- Holds the gear motor of one driven wheel under the chassis plate of an indoor service robot.
- Datum: centre of the motor's front face. The axis points outward and falls 19° below level.
- Motor: 70 mm body, 32 mm pilot 3 mm high, four M5 threads on a 48 mm circle.
- Chassis: level underside, 8.5 mm below the datum. Two prongs, 74 mm apart and 19 mm wide, pass either side of the motor. Each has a hole for an M5 screw, 46 mm to the side and 3 mm outward of the datum, measured level.
- Wheel: 203 mm across, 30 mm wide with round-edged rollers, its middle 36 mm from the motor's face. Its hub begins at 22 mm.
- Load: 520 N upward from the floor, and 15 N m about the axis.
- Floors may be wet with drink.
- 60 a year.

The motor leans but the chassis is level, so one piece has to carry both planes. I cut it by laser from 15 mm 6061 plate, square to the motor's axis, and mill two shoulders at 19° for the prongs to lie on. A laser's cut through 15 mm is too rough and tapered to fit the motor's pilot, so its hole is cut small and bored to 32 H7 on the mill. A bent bracket would need its angle held by the bend.

The floor's push goes straight from shoulder to chassis, and the screws only keep the two together. The leaning wheel touches the floor about 3 mm from the line of the screws, so 520 N bends the joint by only 1.5 N m.

The plate's 15 mm leaves room for a slanting M5 thread, 10 mm deep, in each shoulder. It also leaves 7 mm to the wheel's hub, enough for the motor screws' 2.75 mm heads. Between the shoulders a disc of 31 mm radius rises round the motor's pilot, 6 mm clear of each prong.

CAD program (build123d, mm):

```python
"""Wheel mount. It leans with its wheel. Its two shoulders are bevelled level, and the chassis's prongs lie on them."""

import math
from build123d import *

ANKLE_Z = 180
CLEAR = {2: 2.4, 2.5: 2.9, 3: 3.4, 4: 4.5, 5: 5.5}
PITCH = {2: 0.4, 2.5: 0.45, 3: 0.5, 4: 0.7, 5: 0.8}
SHORT_CHEEK = 72
CHASSIS_T, CHASSIS_Z = 8, ANKLE_Z - SHORT_CHEEK
CAMBER = 19
WHEEL_D = 203
WHEEL_W = 30
HUB_Z = 36
WHEEL_MOUNT_T, WHEEL_MOUNT_R, WHEEL_MOUNT_HALF, WHEEL_MOUNT_SCREW, WHEEL_MOUNT_SCREW_IN = 15, 31, 56, 46, 31
WHEEL_MOTOR_PCD = 48
WHEEL_MOTOR_PILOT = 32
X, Y, Z = Vector(1, 0, 0), Vector(0, 1, 0), Vector(0, 0, 1)
FAR = 500


def polar(r, angle):
    return r * math.cos(math.radians(angle)), r * math.sin(math.radians(angle))


def circle_of(diameter, count, start=0):
    return [polar(diameter / 2, start + k * 360 / count) for k in range(count)]


def rod(at, way, d, length):
    return Solid.make_cylinder(d / 2, length, Plane(at, z_dir=way))


def block(x0, x1, y0, y1, z0, z1):
    return Solid.make_box(abs(x1 - x0), abs(y1 - y0), abs(z1 - z0), Plane((min(x0, x1), min(y0, y1), min(z0, z1))))


def turned(points):
    """A solid of revolution about z from (radius, z) corners."""
    return Solid.revolve(Face(Wire.make_polygon([(r, 0, z) for r, z in points])), 360, Axis.Z)


def at(origin, z_way, x_way=None):
    return Plane(origin, x_dir=x_way, z_dir=z_way).location


def lifted(spots, z):
    return [(x, y, z) for x, y in spots]


def drill(spots, d, depth=FAR, way=-Z):
    """Holes in the piece that is being built. A hole at a thread's major diameter is tapped."""
    add([rod(p, way, d, depth) for p in spots], mode=Mode.SUBTRACT)


def tap(spots, d, depth, way=-Z):
    """Blind threads, with the tap drill three pitches deeper."""
    core, end = (d - PITCH[d]) / 2, depth + 3 * PITCH[d]
    hole = turned([(0, 0), (d / 2, 0), (d / 2, depth), (core, depth), (core, end), (0, end + 0.6 * core)])
    add([hole.moved(at(p, way)) for p in spots], mode=Mode.SUBTRACT)


WHEEL_Z = (WHEEL_D - WHEEL_W) / 2 * math.cos(math.radians(CAMBER)) + WHEEL_W / 2
ON_AXLE = Pos(0, 0, WHEEL_Z) * Rot(0, CAMBER, 0) * at((-HUB_Z, 0, 0), X, Y)  # on the motor's face, with z along its shaft
MOUNT_FEET = [(-WHEEL_MOUNT_SCREW_IN, s * WHEEL_MOUNT_SCREW, CHASSIS_Z - CHASSIS_T) for s in (1, -1)]
WHEEL_MOTOR_SCREWS = circle_of(WHEEL_MOTOR_PCD, 4, 45)


def wheel_mount_outline():
    r, half = WHEEL_MOUNT_R, WHEEL_MOUNT_HALF
    with BuildSketch() as outline:
        Circle(r)
        Polygon((half, 0), (-half, 0), (-half, -r + 5), (-r, -r), (r, -r), (half, -r + 5), align=None)
        fillet(outline.vertices().filter_by(lambda v: v.Y < -r / 2 and abs(v.X) > 1), 4)
    return outline.sketch


r, t, upright = WHEEL_MOUNT_R, WHEEL_MOUNT_T, ON_AXLE.inverse()
with BuildPart() as mount:
    extrude(wheel_mount_outline(), amount=t, dir=Z)
    add([block(-FAR, FAR, s * r, s * FAR, CHASSIS_Z - CHASSIS_T, FAR).moved(upright) for s in (1, -1)], mode=Mode.SUBTRACT)
    drill([(0, 0, t)], WHEEL_MOTOR_PILOT)
    drill(lifted(WHEEL_MOTOR_SCREWS, t), CLEAR[5])
    tap([(upright * Pos(*p)).position for p in MOUNT_FEET], 5, 10, -Plane(upright).z_dir)

result = mount.part
```
